One bracket has to hold three signalling devices at the rear of a plant vehicle, behind a cover panel. Datum: the frame channel's underside, its outer face, and the vehicle's centreline.

The channel's lower flange has two M8 tapped holes, 105 either side of the centreline and 19 in from the outer face. The devices seat on an upright plane 40 in from that face. Each has an M22 neck, 30 long, with a nut 27 across flats, for a 22.3 mm hole:

- warning lamp, body 54 in diameter, 172 to the right, 96 down;
- obstacle sensor, body 80 x 34, 172 to the right, 143 down;
- night lamp, body 60 x 24, 185 to the left, 111 down.

Cover posts leave room from 290 left to 340 right. The skirts' lower edge is 280 down. The devices weigh 340 g together; the vehicle jolts over floor joints. 60 a year.

All three devices seat on one plane under a flat flange, so a single angle does the job: an upright back for the necks and a lip that bolts up under the channel. It is laser-cut from 5 mm S235, bent once and painted.

The back is 500 wide and drops 175. That backs each device's whole body, with 35 mm beyond the night lamp and 15 below the sensor. Three 22.3 mm holes take the necks; the 5 mm plate and a nut use only part of their 30 mm length.

The lip reaches 42 mm out from the back's inner face, and its two 9 mm holes lie 26 mm from that face, in line with the taps. They give the M8 bolts 0.5 mm of play all round. The weight is small; the thickness is there to keep the sensor's aim steady when the vehicle jolts.

The model, in OpenSCAD:

```openscad
// Rear lamp bracket.
//
// The origin is on the centreline, level with the channel's underside and 45 in from its outer face, on the back's inner face.
// x points up, y to the vehicle's left, z outward to the rear.

$fn = 96;

HEIGHT = 530;
DECK_T = 10;
BAND_H = 120;
DECK_Z = HEIGHT - DECK_T;
GRID_Z = DECK_Z - BAND_H;
SENSOR_WINDOW = [172, 289, 84, 102];
LAMP_WINDOW = [-185, 303, 64, 56];
WARNING_Z = 304;
SENSOR_Z = 257;
LAMP_Z = 289;
BARREL_HOLE = 22.3;
BRACKET_T = 5;
BRACKET_LIP = 42;
BRACKET_BOLT = 26;
LAMP_BRACKET = [500, 175];
LAMP_BRACKET_BOLTS = [-105, 105];
CLEAR_8 = 9;
eps = 0.1;

END_UNITS = [[SENSOR_WINDOW[0], WARNING_Z], [SENSOR_WINDOW[0], SENSOR_Z], [LAMP_WINDOW[0], LAMP_Z]];
size = LAMP_BRACKET;
bolts = LAMP_BRACKET_BOLTS;
barrels = [for (p = END_UNITS) [-p[0], p[1]]];
foot = GRID_Z;

// Points along an arc about c, from angle a0 to a1.
function arc(c, r, a0, a1, n = $fn / 4) =
    [for (i = [0:n]) let (a = a0 + (a1 - a0) * i / n) c + r * [cos(a), sin(a)]];

// Bores along z.
module rounds(d, z0, z1, spots = [[0, 0]]) {
    for (p = spots)
        translate([p[0], p[1], z0])
            cylinder(d = d, h = z1 - z0);
}

// A sheet of thickness t, seen from the edge, with inside radius r at the bend.
module bent_section(drop, lip, t, r) {
    c = [-(r + t), r + t];
    polygon(concat(
        [[-drop, 0]],
        arc(c, r + t, 270, 360),
        [[0, lip], [-t, lip]],
        arc(c, r, 360, 270),
        [[-drop, t]]
    ));
}

difference() {
    rotate([90, 0, 0])
        linear_extrude(height = size[0], center = true)
            bent_section(size[1], BRACKET_LIP, BRACKET_T, BRACKET_T);

    rounds(BARREL_HOLE, -eps, BRACKET_T + eps, [for (b = barrels) [-abs(b[1] - foot), b[0]]]);

    for (u = bolts)
        translate([-BRACKET_T - eps, u, BRACKET_BOLT])
            rotate([0, 90, 0])
                cylinder(d = CLEAR_8, h = BRACKET_T + 2 * eps);
}
```
